The gas filter cells of a mobile fume extractor have mitred aluminium frames, 468 × 735 mm and 221 mm high, which are also the machine's outer wall, so room air must not leak in at the corners. This part covers one corner seam from outside: it lies on the flat walls of the two rails, which stand 1 mm back from lips 4.2 mm high along the top and bottom edges, and it must not project past those lips, because the cell slides past steel guides 1.3 mm away. Suction inside reaches 12 kPa, the cell holds carbon with permanganate, and two people lift its 32 kg; with four corners on each of two cells, we need 2400 a year.

A thin angle bonded over the seam closes it and ties the two rails together. It is laser cut and bent from 0.61 mm 5052-H32 aluminium; a metal close to that of the rails avoids a corroding couple next to the permanganate.

The recess sets the thickness. With 0.15 mm of adhesive the lap stands 0.76 mm off the rail, which leaves it 0.24 mm below the lips, so it can't catch on the guides. Its length is 212 mm in a recess of 221 − 2 × 4.2 = 212.6 mm, so it covers almost the whole seam and still drops in. The mitre faces are glued too, and that glue alone seals the 4.5 mm left bare at each end.

Both legs are 39 mm, so one part fits every corner either way up. Each leg has about 8,000 mm² of bond. If the cell's whole weight hung on its four corners, each would carry 314 / 4 = 79 N, or 0.01 MPa in the adhesive. That is very little, and suction presses the mitres together, so the bond's main task is to seal.

CAD program (build123d, mm):

```python
"""Gas corner lap, drawn lying down: its length, which stands upright on the cell, runs along y and is centred on the origin.
The outside corner lies on the y axis, and the legs point to +x and +z."""

from build123d import *

SHEET = 1.21  # 18 gauge
RELIEF = 2
GAS_H = 221
LIP_H = 4.2
LAP_LEG = 39
LAP_T = 0.61
LAP_GAP = 0.3
SIGNS = (-1, 1)


def plate(length, width, t, at=(0, 0), radius=0, mode=Mode.ADD):
    with BuildSketch() as outline, Locations(at):
        RectangleRounded(length, width, radius) if radius else Rectangle(length, width)
    extrude(outline.sketch, t, mode=mode)


def profile(corners):
    """Draws an outline in the open sketch; a corner is (x, y) or (x, y, radius)."""
    with BuildSketch(mode=Mode.PRIVATE) as outline:
        Polygon(*(corner[:2] for corner in corners), align=None)
        for x, y, radius in (corner for corner in corners if len(corner) == 3):
            fillet(outline.vertices().sort_by_distance((x, y))[0], radius)
    add(outline.sketch)


def edge(x, y, heading, on=Plane.XY):
    """Where a bend starts on the face of a sheet: the middle of its line, and the way out of the sheet in degrees."""
    return Plane(on.location * Pos(x, y) * Rot(0, 0, heading))


def fold(start, width, leg, t=SHEET, angle=90, radius=None, outline=None, relieved=False):
    """A bend toward +z of start, and a flat leg, which may have an outline. Gives the edge at the end of the leg."""
    outer = (radius or t) + t
    if relieved:
        with BuildSketch(start) as notch:
            Rectangle(3 * t, width, align=(Align.MIN, Align.CENTER))
            with Locations(*((t, s * (width + RELIEF) / 2) for s in SIGNS)):
                SlotCenterToCenter(3 * t, RELIEF)
        extrude(notch.sketch, t, mode=Mode.SUBTRACT)
    with BuildSketch(Plane(start.origin, x_dir=start.y_dir, z_dir=start.x_dir)) as section:
        Rectangle(width, t, align=(Align.CENTER, Align.MIN))
    revolve(section.sketch, Axis(start.origin + start.z_dir * outer, -start.y_dir), angle)
    face = Plane(start.location * Pos(0, 0, outer) * Rot(0, -angle, 0) * Pos(0, 0, -outer))
    with BuildSketch(face) as flat:
        profile(outline) if outline else Rectangle(leg, width, align=(Align.MIN, Align.CENTER))
    extrude(flat.sketch, t, dir=face.z_dir)
    return edge(leg, 0, 0, face)


length = GAS_H - 2 * (LIP_H + LAP_GAP)
leg = LAP_LEG
t = LAP_T

with BuildPart() as part:
    plate(leg - 2 * t, length, t, (leg / 2 + t, 0))
    fold(edge(2 * t, 0, 180), length, leg - 2 * t, t)

result = part.part
```
